A front grille comes off a chiller by hand once a month for cleaning. Four ball studs on it push into four catches on a steel frame, and I need the catch.

Take the frame's face as zero, and the ball's axis, square to it, as centreline. With the grille home, the 7 mm ball's centre is 8.3 mm from the frame; its neck is 5 mm thick and grows into a 7 mm hexagon 14.7 mm out. An M4 clinch nut sits in the frame 10 mm to one side of the axis. On the other side the grille's flange stands 7.8 mm from the axis.

The catch should draw the grille home with about 5 N, so that it doesn't rattle, and let go at 20 N or less. Expect 120 removals in ten years, in room air with damp hands. 6,000 a year.

A pair of sprung legs can both pull the ball in and release it. I use 301 spring strip, 0.46 mm thick, laser cut, bent and tumbled; it needs no plating. The legs are 10 mm wide, and the blank is 20 mm across with the screw's tab.

The legs start 12 mm apart and lean together to a waist 4.8 mm clear, 11 mm out. The ball rests below the waist and keeps the legs spread by about 0.5 mm each. They press with some 13 N, and their slope, 18° when free and 14° when spread so, turns that into 2 x 13 x 0.25 = 6.5 N towards the frame. But friction holds the ball back on its way in. At 0.15 it leaves only 2 x 13 x 0.1 = 2.6 N to draw the grille home, about half the 5 N asked for.

To pass, the ball spreads each leg 1.1 mm, at about 18 N. The legs then lean only some 11°, so with friction of 0.15 the pull is roughly 2 x 18 x 0.36 = 13 N. The stress at the root is about 560 MPa, well within hard 301.

So the catch as drawn lets go as it should but draws too weakly, and its legs must lean more. They should start 14 mm apart and close to a waist 4 mm clear: in `CLIP_LEG`, 6 becomes 7 and 2.4 becomes 2. With the grille home they then press with some 14 N at a slope of 19°, which after friction draws with 2 x 14 x 0.19 = 5.3 N. Letting go takes roughly 2 x 19 x 0.46 = 17.5 N, still under 20 N, and the root sees about 710 MPa, which hard 301 also bears.

The tips flare to guide the ball in. A 6 mm wide tongue leads to the screw hole, so the screw stays clear of the legs.

The model, in OpenSCAD:

```openscad
// Catch. It lies on the frame's face at z = 0, with its screw hole on the z axis and the ball's axis at x = -10.

$fn = 96;

CLIP_T = 0.46;
CLIP_R = 1.9;
CLIP_W = 10;
CLIP_REACH = 10;
CLIP_LEG = [[6, CLIP_T / 2], [2.4, 11.5], [5, 15]];  // root, waist and flared tip
HOLE_D = 4.5;

function heading(a, b) = atan2(b[1] - a[1], b[0] - a[0]);
function normal(h) = [-sin(h), cos(h)];

// The rounded corner b between a and c, on a line d to the left of the middle line.
function bend(a, b, c, r, d) =
    let (
        u = (b - a) / norm(b - a),
        v = (c - b) / norm(c - b),
        h = heading(a, b),
        turn = atan2(u[0] * v[1] - u[1] * v[0], u * v),
        s = sign(turn),
        centre = b - u * r * tan(abs(turn) / 2) + s * r * normal(h),
        n = ceil($fn * abs(turn) / 360)
    )
    [for (k = [0:n]) centre + (d - s * r) * normal(h + turn * k / n)];

// One side of a bent strip, d to the left of its middle line.
function side(points, r, d) =
    let (n = len(points))
    concat(
        [points[0] + d * normal(heading(points[0], points[1]))],
        [for (i = [1:n - 2])
            each bend(points[i - 1], points[i], points[i + 1], r, d)],
        [points[n - 1] + d * normal(heading(points[n - 2], points[n - 1]))]
    );

function reverse(list) = [for (i = [len(list) - 1:-1:0]) list[i]];

// A block between two values on each axis.
module slab(x, y, z) {
    translate([x[0], y[0], z[0]])
        cube([x[1] - x[0], y[1] - y[0], z[1] - z[0]]);
}

// A bent strip, by the corners of its middle line.
module strip(points, width, t, r) {
    linear_extrude(height = width, center = true)
        polygon(concat(
            side(points, r + t / 2, t / 2),
            reverse(side(points, r + t / 2, -t / 2))
        ));
}

module catch() {
    difference() {
        union() {
            translate([-CLIP_REACH, 0, 0])
                rotate([90, 0, 90])
                    strip(
                        concat([for (p = reverse(CLIP_LEG)) [-p[0], p[1]]], CLIP_LEG),
                        CLIP_W, CLIP_T, CLIP_R
                    );
            slab([-CLIP_REACH, 0], [-3, 3], [0, CLIP_T]);
            slab([-4, 5], [-5, 5], [0, CLIP_T]);
        }
        cylinder(d = HOLE_D, h = 10, center = true);
    }
}

catch();
```
